Behind a quadcopter's body, this piece holds a GPS 25 mm square and 7 thick, which needs open sky, and an SMA bulkhead socket (6.35 thread, 11 long) with an upright 12 g antenna. It is carried by two knurled 5 mm standoffs, 23 mm apart, between decks 25 mm apart. Taking the midpoint between the standoffs as datum, two 4.5 mm battery leads side by side rise 1 mm aft of it. Six thin wires and a 1.8 mm coax come from the body to the GPS and the socket; the wires plug in under the GPS, where its connector stands 4.4 down. Acceleration reaches 7 g, propeller tips pass 37 mm either side of the centreline, and 500 are needed a year.

This shape has pockets, sleeves and a wire channel, and at 500 a year a mould isn't worth it. It is printed in PETG, top face down, so only the GPS ledge needs support.

Two 8.8 sleeves slide over the standoffs. Three flats in each bore, 0.04 inside the post's surface, bite on the knurl, and the body is 25.2 high so that the decks clamp it. Prints vary by 0.1 or so, which is more than the flats' grip, and at 25.08 high a body 0.1 short would lie loose by 0.02. At 25.2 the decks still squeeze such a body by 0.1, whether or not the flats bite; one 0.1 tall is squeezed by 0.3, or 1.2%, which PETG bears. A 14 mm channel carries the wires and stays open to the top for 6 mm behind the standoffs, where the battery leads rise. Aft of that a 3.5 deck takes the socket in a 6.85 hole, 13.5 behind the standoffs.

The GPS lies glued in a 25.5 pocket further aft, 0.5 proud of the top, with nothing over it. Its ledge is sloped to cut down support. The underside rises towards the end, which saves material where the load is least.

CAD program (CadQuery, mm):

```python
"""Tail mount. Is pushed down the rear standoffs and clamped between the decks; carries the antenna socket and the GPS. y runs aft from the middle of the aircraft, so the midpoint between the standoffs is at y = 86.5; z runs up from the lower deck."""

import math

import cadquery as cq

DECK_GAP = 25
NIP = 0.04  # by which the flats in the bores bite on the standoffs
SQUEEZE = 0.2  # by which the body is higher than the gap: a print 0.1 short is still clamped
CORNER_R, LEAD_IN = 2, 0.6
TAIL_POST = (11.5, 86.5)
POST_D = 5
MOUNT_H, MOUNT_W, MOUNT_END, MOUNT_END_T, MOUNT_SLEEVE_D, MOUNT_DECK_T = DECK_GAP + SQUEEZE, 29.5, 136.5, 10, 8.8, 3.5
MOUNT_DECK_Y, MOUNT_CHANNEL, PRINT_PLAY = 92.5, 14, 0.5
GPS_Y, GPS_W, GPS_BOARD_T, GPS_PATCH_T, GPS_LEDGE, GPS_SEAT = 122, 25, 3, 4, 2, 0.5
SMA_Y = 100
SMA_D = 6.35

x, y = TAIL_POST
pocket = GPS_BOARD_T + GPS_PATCH_T - 0.5
under_ledge = MOUNT_H - pocket - GPS_LEDGE - 1

mount = (
    cq.Workplane("YZ")
    .polyline([(y, 0), (y + 4, 0), (MOUNT_END, MOUNT_H - MOUNT_END_T), (MOUNT_END, MOUNT_H), (y, MOUNT_H)])
    .close()
    .extrude(MOUNT_W / 2, both=True)
    .edges("|Z and >Y")
    .fillet(CORNER_R)
)
sleeves = cq.Workplane("XY").pushPoints([(-x, y), (x, y)]).circle(MOUNT_SLEEVE_D / 2).extrude(MOUNT_H)
mount = mount.union(sleeves)

# three flats in each bore bite on the standoff's knurl
flat = POST_D / 2 - NIP
half_side = flat * math.sqrt(3)
flats = cq.Workplane("XY").polyline([(0, -2 * flat), (half_side, flat), (-half_side, flat)]).close().extrude(MOUNT_H)
bore = cq.Workplane("XY").circle((POST_D + PRINT_PLAY) / 2).extrude(MOUNT_H).intersect(flats)
lead_in = cq.Workplane(
    obj=cq.Solid.makeCone((POST_D + PRINT_PLAY + LEAD_IN) / 2, (POST_D - LEAD_IN) / 2, 2 * LEAD_IN)
)
for post_x in (-x, x):
    mount = mount.cut(bore.translate((post_x, y, 0))).cut(lead_in.translate((post_x, y, 0)))

# channel for the leads, under the antenna's deck
channel = (
    cq.Workplane("YZ")
    .polyline([
        (y - 5, 0),
        (GPS_Y, 0),
        (GPS_Y, under_ledge),
        (GPS_Y - GPS_W / 2 - 2, under_ledge),
        (GPS_Y - GPS_W / 2 - 2, MOUNT_H - MOUNT_DECK_T),
        (MOUNT_DECK_Y, MOUNT_H - MOUNT_DECK_T),
        (MOUNT_DECK_Y, MOUNT_H),
        (y - 5, MOUNT_H),
    ])
    .close()
    .extrude(MOUNT_CHANNEL / 2, both=True)
)
socket = cq.Workplane("XY", origin=(0, SMA_Y, 0)).circle((SMA_D + PRINT_PLAY) / 2).extrude(MOUNT_H)
gps = (
    cq.Workplane("XY", origin=(0, GPS_Y, MOUNT_H - pocket))
    .rect(GPS_W + PRINT_PLAY, GPS_W + PRINT_PLAY)
    .extrude(pocket)
)
# the ledge slopes, to print with little support
ledge = (
    cq.Workplane("XY", origin=(0, GPS_Y, MOUNT_H - pocket))
    .rect(GPS_W - 2 * GPS_SEAT, GPS_W - 2 * GPS_SEAT)
    .workplane(offset=GPS_SEAT - GPS_LEDGE)
    .rect(GPS_W - 2 * GPS_LEDGE, GPS_W - 2 * GPS_LEDGE)
    .loft(ruled=True)
)
opening = (
    cq.Workplane("XY", origin=(0, GPS_Y, 0))
    .rect(GPS_W - 2 * GPS_LEDGE, GPS_W - 2 * GPS_LEDGE)
    .extrude(MOUNT_H)
)

result = mount.cut(channel).cut(socket).cut(gps).cut(ledge).cut(opening)
```
